An access hatch in a robot's sloping side wall must keep driving rain off the fuses behind it. This part seals the gap between hatch and wall. Positions are from the opening's centre.

- Opening: 288 × 94 mm, corner radius 16 mm.
- Hatch: 324 × 130 mm, corner radius 6 mm, 2 mm aluminium.
- Eight standoffs, 7.1 mm across, hold the hatch 4 mm off the wall. They stand at ±52 and ±156 mm along, and ±59 mm across. They go through the wall and are open at both ends. The screws pass through the hatch into them, each with a nylon washer under its head, so water can follow the threads.
- Between screws the hatch may bow outward by up to 0.65 mm.
- The hatch is opened for service and closed again many times, and the seal must stay on it.
- Rain, sun, 0 to 40 °C.
- 100 a year.

Water can creep in along the screws and spread between hatch and wall, so the seal has to run unbroken between them and the opening. What follows a thread right through its standoff passes the seal by; the nylon washer under the head and threadlocker, renewed at each closing, have to stop that. I make it one frame, as large as the hatch, with the opening's own outline as its window. The standoffs pass through 7.2 mm holes, and inside them a strip at least 8.4 mm wide has no break or joint.

The material is closed-cell EPDM foam, which stands the sun, soaks up no water and needs little force from a 2 mm hatch. It is 6 mm thick, so the 4 mm gap squeezes it by a third. Where the hatch bows out by 0.65 mm, 1.35 mm of squeeze remains. The standoffs set the squeeze, so a heavy hand on the screws can't crush the foam. One face is glued to the hatch, so the seal comes off and goes back with it.

A laser cuts it from sheet; 100 a year don't justify a cutting die.

The part in CadQuery (millimetres):

```python
"""Hatch gasket. Runs unbroken inside the standoffs"""

import cadquery as cq

FOAM_T = 6
HATCH = (324, 130)
HATCH_OPENING = (288, 94)
HATCH_PITCH = (104, 118)


def grid(pitch_x, pitch_y, x=0, y=0):
    """The corners of a rectangle of screws; a pitch of 0 gives a pair."""
    return sorted({(x + i * pitch_x / 2, y + j * pitch_y / 2) for i in (-1, 1) for j in (-1, 1)})


HATCH_SCREWS = grid(*HATCH_PITCH) + grid(3 * HATCH_PITCH[0], HATCH_PITCH[1])
outside = HATCH
corner = 6
window = HATCH_OPENING
window_corner = 16
thickness = FOAM_T
holes = HATCH_SCREWS
hole_d = 7.2

opening = cq.Workplane("XY").rect(*window).extrude(thickness).edges("|Z").fillet(window_corner)

gasket = (
    cq.Workplane("XY")
    .rect(*outside)
    .extrude(thickness)
    .edges("|Z")
    .fillet(corner)
    .cut(opening)
    .faces(">Z")
    .workplane(origin=(0, 0, 0))
    .pushPoints(holes)
    .hole(hole_d)
)

result = gasket
```
